- The front half of a mains controller's case on a honey extractor; it holds the controls and closes the case to IP44.
- Positions from the middle of the case, heights from the seam.
- Rear half: rim 136 × 182 mm, corner radius 8 mm. Its groove, centred 2 mm in from the edge, is 2 mm wide and 3 mm deep, with a 1.8 mm sponge cord at the bottom.
- Four 3.5 mm tapping screws come from behind at (±59, ±82) and reach 10 mm past the seam.
- A power supply inside stands 11 mm above the seam.
- Speed control: sealed, 10 mm threaded bush at y = -16. Lamp: 5 mm at y = 12, glued in, which also seals its hole. Rocker switch: sealed, 20 mm at y = -76, with a key at +x; its clips grip a 2.5 mm panel.
- Pressed by sticky fingers, wiped wet.
- 1,500 a year.

Mains parts sit behind this panel, so it is flame-retardant ABS (V0), moulded as a shallow tray. The switch's clips fix the panel at 2.5 mm, and the other walls follow it so that the part shrinks evenly.

The tray is 18 mm deep outside and 15.5 mm inside, which leaves 4.5 mm over the power supply.

Sealing is done at the seam. A tongue 1.2 mm wide and 1.8 mm high enters the groove and leaves 1.2 mm for the 1.8 mm cord, a squeeze of a third. Four bosses with 2.9 mm pilots take the screws from behind, so the front has no screw holes to leak.

The openings are 10.2, 5.1 and 20.2 mm, with a small notch that keeps the switch upright. A boss behind the lamp's hole gives it a longer seat. Everything is drawn in one direction, so a two-plate mould parted at the seam is enough.

CAD program (OpenSCAD, mm):

```openscad
// Controller front. Heights count from the back of the case; the seam is at z = 32.

$fn = 96;

WALL = 2.5;
DRAFT = 1;
PIN_DRAFT = 0.6;
SMALL_PILOT = 2.9;
CASE_W = 136;
CASE_H = 182;
CASE_D = 50;
CASE_SEAM = 32;
CASE_R = 8;
DIAL_Y = -16;
LAMP_Y = 12;
SWITCH_Y = -76;
CASE_SCREWS = [for (s = [-1, 1], t = [-1, 1]) [s * (CASE_W / 2 - 9), t * (CASE_H / 2 - 9)]];
TONGUE = [1.2, 1.8];
EPS = 0.01;

// Round bosses of diameter d at z0, which narrow toward z1 by the draft.
// They start EPS before z0, to overlap the face they stand on or open.
module boss(d, z0, z1, at = [[0, 0]], draft = 0) {
    h = abs(z1 - z0);
    for (p = at)
        translate([p[0], p[1], z0])
            mirror([0, 0, z1 < z0 ? 1 : 0])
                translate([0, 0, -EPS])
                    cylinder(h = h + EPS,
                             d1 = d + 2 * EPS * tan(draft),
                             d2 = d - 2 * h * tan(draft));
}

// Hulls a shape placed at the centres of the four corner radii.
module case_corners() {
    hull()
        for (s = [-1, 1], t = [-1, 1])
            translate([s * (CASE_W / 2 - CASE_R), t * (CASE_H / 2 - CASE_R)])
                children();
}

module case_outline(inset) {
    case_corners() circle(CASE_R - inset);
}

// The drafted case form from the seam to its rounded face, extended below the seam.
module case_body(inset, below = 0) {
    r = CASE_R - inset;
    h = CASE_D - inset - CASE_SEAM;
    fillet = 3.5 - inset;
    steps = 24;
    cz = h - fillet;
    cx = r - cz * tan(DRAFT) - fillet / cos(DRAFT);
    arc = [for (i = [0 : steps])
        let (a = DRAFT + (90 - DRAFT) * i / steps)
        [cx + fillet * cos(a), cz + fillet * sin(a)]];

    translate([0, 0, CASE_SEAM])
        case_corners()
            rotate_extrude()
                polygon(concat(
                    [[0, -below], [r + below * tan(DRAFT), -below]],
                    arc,
                    [[0, h]]
                ));
}

// A band of width w round the seam.
module case_band(inset, w, z, h) {
    translate([0, 0, z])
        linear_extrude(height = h)
            difference() {
                case_outline(inset - w / 2);
                case_outline(inset + w / 2);
            }
}

inside = CASE_D - WALL;

difference() {
    union() {
        difference() {
            case_body(0);
            case_body(WALL, EPS);
        }
        case_band(WALL - TONGUE[0] / 2, TONGUE[0], CASE_SEAM - TONGUE[1], TONGUE[1] + EPS);
        boss(7.6, inside, CASE_SEAM, CASE_SCREWS, DRAFT);
        boss(8, inside, inside - 3, [[0, LAMP_Y]]);
    }

    boss(SMALL_PILOT, CASE_SEAM, inside, CASE_SCREWS, PIN_DRAFT);

    for (hole = [[10.2, DIAL_Y], [5.1, LAMP_Y], [20.2, SWITCH_Y]])
        boss(hole[0], CASE_SEAM, CASE_D + EPS, [[0, hole[1]]]);

    // the switch's key
    translate([10, SWITCH_Y, inside + WALL / 2])
        cube([2, 2.3, WALL + 2 * EPS], center = true);
}
```
